Oil sprays off a disc spinning at 200,000 rpm in a turbocharger, right beside the seal that protects the compressor. This part has to catch the spray and lead it down to the drain.

It lies on a fixed thrust bearing, 29.8 mm across, whose top is the datum, in a 30 mm recess. A seal plate presses on it with a rim from 25.5 to 29.9 mm across; inside that rim there is room up to 3.3 mm. The disc is 12.5 mm wide and reaches 1.23 mm, and a 9.5 mm neck continues above it. End play is 0.06 mm. The bearing has a gap 12 mm wide, open downward from 6.6 mm below the axis and 4 mm deep, through which the oil falls. Hot oil surrounds everything. Make 20,000 a year.

Nothing loads this part beyond its clamped rim, so thin sheet is enough: DC01, 0.6 mm thick, formed and cut in a progressive die. The oil keeps it from rusting.

A shallow dome covers the disc. Its underside is 1.8 mm up, 0.57 mm above the disc, and its 11 mm hole is smaller than the disc yet 0.75 mm clear of the neck all round. Spray therefore strikes the dome from below instead of passing through the hole. The dome ends at 19 mm across, where its lower bend runs out, and the flat ring outside it is what the seal plate clamps. An upper side that was merely the underside lifted by 0.6 mm would leave the dome's 45 degree slope only 0.42 mm thick, and 0.6 mm sheet won't form like that, nor with sharp bends. So the upper side of the slope lies 0.25 mm further out all round, from 14.9 to 18.5 mm across before the bends are rounded, which makes the slope 0.6 mm thick too. The bends have 0.6 mm radii inside, like the tongue's.

On the drain side the ring is cut away over a width of 14 mm, and a tongue 6 mm wide bends down 3.2 mm into the bearing's gap. It leads the oil through and leaves 3 mm free on each side. It also shows the fitter which way round the part goes.

The part in CadQuery (millimetres):

```python
"""Oil deflector."""

import cadquery as cq

THRUST_D = 29.8
DEFLECTOR_T, DEFLECTOR_RISE, DEFLECTOR_TOP_D, DEFLECTOR_HOLE = 0.6, 1.8, 14.4, 11
TONGUE_W, TONGUE_Y, TONGUE_L, TONGUE_R, NOTCH_W, NOTCH_Y = 6, -10.9, 3.2, 0.6, 14, -10.2

top, foot = DEFLECTOR_TOP_D / 2, DEFLECTOR_TOP_D / 2 + DEFLECTOR_RISE
upper = [(DEFLECTOR_HOLE / 2, DEFLECTOR_RISE), (top, DEFLECTOR_RISE), (foot, 0), (THRUST_D / 2, 0)]
shift = DEFLECTOR_T * (2**0.5 - 1)  # moves the upper side of the 45 degree slope out, to keep the sheet's thickness
above = [(r + out, z + DEFLECTOR_T) for (r, z), out in zip(upper, (0, shift, shift, 0))]
notch = (
    cq.Workplane("XY")
    .box(NOTCH_W, THRUST_D, THRUST_D)
    .translate((0, NOTCH_Y - THRUST_D / 2, 0))
)
deflector = (
    cq.Workplane("XZ")
    .polyline(upper + above[::-1])
    .close()
    .revolve(360, (0, 0, 0), (0, 1, 0))
    # the dome's bends, outside and inside, are as round as the tongue's
    .faces("%CONE").edges("%CIRCLE").edges("<Z or >Z").fillet(TONGUE_R + DEFLECTOR_T)
    .faces("%CONE").edges("%CIRCLE").edges("not(<Z or >Z)").fillet(TONGUE_R)
    .cut(notch)
)

# the tongue leads oil down through the thrust bearing's gap
outer = TONGUE_R + DEFLECTOR_T
tongue = (
    cq.Workplane("YZ")
    .moveTo(NOTCH_Y, 0)
    .lineTo(NOTCH_Y, DEFLECTOR_T)
    .lineTo(TONGUE_Y, DEFLECTOR_T)
    .tangentArcPoint((TONGUE_Y - outer, -TONGUE_R), relative=False)
    .lineTo(TONGUE_Y - outer, -TONGUE_L)
    .lineTo(TONGUE_Y - TONGUE_R, -TONGUE_L)
    .lineTo(TONGUE_Y - TONGUE_R, -TONGUE_R)
    .tangentArcPoint((TONGUE_Y, 0), relative=False)
    .close()
    .extrude(TONGUE_W / 2, both=True)
)

result = deflector.union(tongue)
```
